Background: a robot vacuum of up to 3 kg feels its way along furniture at 0.3 m/s. Its hard plastic bumper would mark skirting boards and table legs, so something softer has to touch first.

Requirements, with heights from the floor and radii from the robot's upright axis:
- It sits in a groove round the bumper's front, from z = 24.8 to 35, 0.5 mm deep, reaching 72° to each side of the front.
- The bumper's face has a radius of 164.0 at the groove's lower edge and 163.7 at its upper edge.
- No part of it may lie beyond radius 167.
- It must not peel when it slides along a wall, nor leave its groove at the ends.
- Indoor use, floor cleaners, 100,000 a year.

Furniture has to meet rubber before plastic, so the strip stands about 1 mm out of its groove, at radius 165. It is 10 mm high and 1.5 to 1.6 mm thick, of which 0.5 mm lies in the groove. The glue takes the drag along a wall, and the groove covers the strip's edges, where peeling would begin.

NBR is pressed in a mould to the bumper's own curve. A straight strip bent round the front would keep pulling at its glued ends.

There is 0.1 mm of room above and below and about 0.3 mm at each end. Moulded rubber varies by more than that, some 2 to 3 mm over the strip's 412 mm, so the ends and the middle are glued first and the rest is pressed in between them. That squeezes or stretches the strip by less than 1%, which takes only about 0.5 N and doesn't trouble the glue. The long outer edges are rounded by 0.5 mm below and 0.7 mm above, which gives an edge that passes up or down nothing to catch. Square ends would stand about 1 mm proud of the bumper, and a table leg or door frame could catch them and start to peel the strip when the robot backs or turns. So the outer face slopes down over the last 10 mm at each end, to 0.2 mm below the bumper's face. If it were only flush there, the film of glue and the moulding's own variation could still lift the end 0.1 to 0.2 mm proud. The ends are 0.3 mm thick, which a mould can still fill. The slope also takes the rounding off the long edges, but only where they stand about 0.5 mm proud or less. The outer face leans in 0.2 mm towards the top, much as the bumper does.

CAD program (CadQuery, mm):

```python
"""Buffer strip."""

import math

import cadquery as cq

TOP = 76
BUMPER_R = 164
BUMPER_TOP_R = 162.7
BUMPER_Z = 24.2
BUFFER_R, BUFFER_Z, BUFFER_AZIMUTH, BUFFER_GROOVE = 165, (24.8, 35), 72, 0.5
BUFFER_SLOPE, BUFFER_SINK = 3.5, 0.2  # each end slopes down over this angle, which is 10 mm, to this depth below the bumper's face


def bumper_r(z):
    return BUMPER_R + (BUMPER_TOP_R - BUMPER_R) * (z - BUMPER_Z) / (TOP - 3.5 - BUMPER_Z)


def end_cut():
    """What is cut off the left end, so that its outer face slopes down into the groove."""
    end_r = lambda z: bumper_r(z) - BUFFER_SINK
    corners = [
        (end_r(low - 1), 0, low - 1),
        (BUFFER_R + 5, 0, low - 1),
        (BUFFER_R + 5, 0, high + 1),
        (end_r(high + 1), 0, high + 1),
    ]
    section = cq.Face.makeFromWires(cq.Wire.makePolygon(corners, close=True))
    slope = math.radians(BUFFER_SLOPE)
    way = cq.Vector(BUFFER_R * math.cos(slope) - end_r(low), -BUFFER_R * math.sin(slope), 0)
    cutter = cq.Solid.extrudeLinear(section.translate(way * -1), way * 3)
    return cq.Workplane(obj=cutter).rotate((0, 0, 0), (0, 0, 1), BUFFER_AZIMUTH - 0.1 - 90)


low, high = BUFFER_Z[0] + 0.1, BUFFER_Z[1] - 0.1
strip = (
    cq.Workplane("XZ")
    .polyline([
        (bumper_r(low) - BUFFER_GROOVE, low),
        (BUFFER_R, low),
        (BUFFER_R - 0.2, high),
        (bumper_r(high) - BUFFER_GROOVE, high),
    ])
    .close()
    .revolve(2 * (BUFFER_AZIMUTH - 0.1), (0, 0, 0), (0, 1, 0))
    .faces("<Z").edges(cq.selectors.RadiusNthSelector(-1)).fillet(0.5)
    .faces(">Z").edges(cq.selectors.RadiusNthSelector(-1)).fillet(0.7)
    .rotate((0, 0, 0), (0, 0, 1), -BUFFER_AZIMUTH + 0.1 - 90)
)

# nothing for a table leg to catch
result = strip.cut(end_cut()).cut(end_cut().mirror("YZ"))
```
